A follow-me trolley hears its player through receivers held out from its folding frame. This part holds the left one. The datum is the point on the frame rail's axis where the support begins, with the frame folded: left, forward and up are positive.

- Rail: aluminium tube, 22 mm outside, running along (0.27, 0.93, -0.24). The joint is permanent.
- The shoulder of the receiver's holder lies at left 105, forward 88, up 126 mm, and points forward and 55° upward. Behind this 22 mm shoulder it has a spigot 17.9 mm in diameter and 9 mm long.
- A 3 mm cable runs hidden from an 11 mm hole in the rail's left side to the receiver.
- People will grab it: allow 150 N at the tip, in any direction.
- Rain and sun.
- 3,000 a year.

The cable must be hidden and the spigot needs a socket, so a tube does both jobs. I choose 22 × 2 mm, whose 18 mm bore takes the spigot with room for glue, and whose outside matches the shoulder.

The tube leaves the rail straight to the left, then turns once through 90° into the receiver's direction. One bend needs one setting on the machine. Its 64 mm radius, nearly three diameters, keeps the tube round and lets the cable slide through. A 90 mm straight remains beyond the bend.

The foot is notched to the rail's 22 mm surface, along the rail's own slant, so it fits closely for welding and covers the cable hole. The tube is 6061, bent soft and aged to T6 once welded.

If someone pulls the tip with 150 N, the lever to the rail is about 181 mm. That gives 27 N m on 577 mm³, or 47 MPa.

The part in build123d (millimetres):

```python
"""Sensor arm left.

Drawn in the folded trolley's axes: X to the right, Y forward, Z up, from the ground below the middle of the drive axle.
The brief's datum lies at (-99.7, 279.1, 343.2).
"""

import math
from build123d import *

FRAME_TUBE = (22, 3)
ARM_TUBE = (22, 2)
CHASSIS_X = 54
LOWER_HINGE, UPPER_HINGE = (167, 350), (525, 261)
SOCKET_Z = 19
SOCKET_FLOOR = 16.5
RAIL_END_ANGLE = 155
LOWER_SEAM = CHASSIS_X + SOCKET_Z
RAIL_X = (LOWER_SEAM + SOCKET_Z, 143)
RAIL_RUNS = (85, 104)
ARM_ROOT = 29
ARM_FOOT, ARM_X, ARM_L, ARM_BEND, ARM_ANGLE = 4.5, 205, 154, 64, 55


def heading(angle):
    """The direction that rises by this angle from +Y."""
    return Vector(0, math.cos(math.radians(angle)), math.sin(math.radians(angle)))


def facing(at, way):
    """A place whose Z points this way."""
    return Plane(origin=at, z_dir=way).location


def rod(at, way, d, length, mode=Mode.ADD):
    with Locations(facing(at, way)):
        Cylinder(d / 2, length, align=(Align.CENTER, Align.CENTER, Align.MIN), mode=mode)


def drill(at, way, d, depth):
    rod(at, way, d, depth, Mode.SUBTRACT)


def tube(size, corners, radius=0):
    """Sweeps a tube (outside, wall) through corners that are bent to a radius."""
    with BuildLine() as path:
        FilletPolyline(*corners, radius=radius) if radius else Line(*corners)
    with BuildSketch(Plane(origin=corners[0], z_dir=Vector(corners[1]) - Vector(corners[0]))) as section:
        Circle(size[0] / 2)
        Circle(size[0] / 2 - size[1], mode=Mode.SUBTRACT)
    sweep(section.sketch, path.wire())


def rail_line(side):
    low, high = Vector(side * RAIL_X[0], *LOWER_HINGE), Vector(side * RAIL_X[1], *UPPER_HINGE)
    return [low + heading(0) * SOCKET_FLOOR, low + heading(0) * RAIL_RUNS[0], high + heading(RAIL_END_ANGLE) * RAIL_RUNS[1], high + heading(RAIL_END_ANGLE) * SOCKET_FLOOR]


def arm_root(side):
    """Where the arm meets the rail's axis, and the rail's direction there."""
    _, knee, onward, _ = rail_line(side)
    way = (onward - knee).normalized()
    return knee + way * ARM_ROOT, way


def arm_line(side):
    root, _ = arm_root(side)
    corner = Vector(side * ARM_X, root.Y, root.Z)
    return [root + Vector(side * ARM_FOOT, 0, 0), corner, corner + heading(ARM_ANGLE) * ARM_L]


side = -1

root, way = arm_root(side)
with BuildPart() as arm:
    tube(ARM_TUBE, arm_line(side), ARM_BEND)
    drill(root - way * 30, way, FRAME_TUBE[0], 60)  # notched to sit on the rail

result = arm.part
```
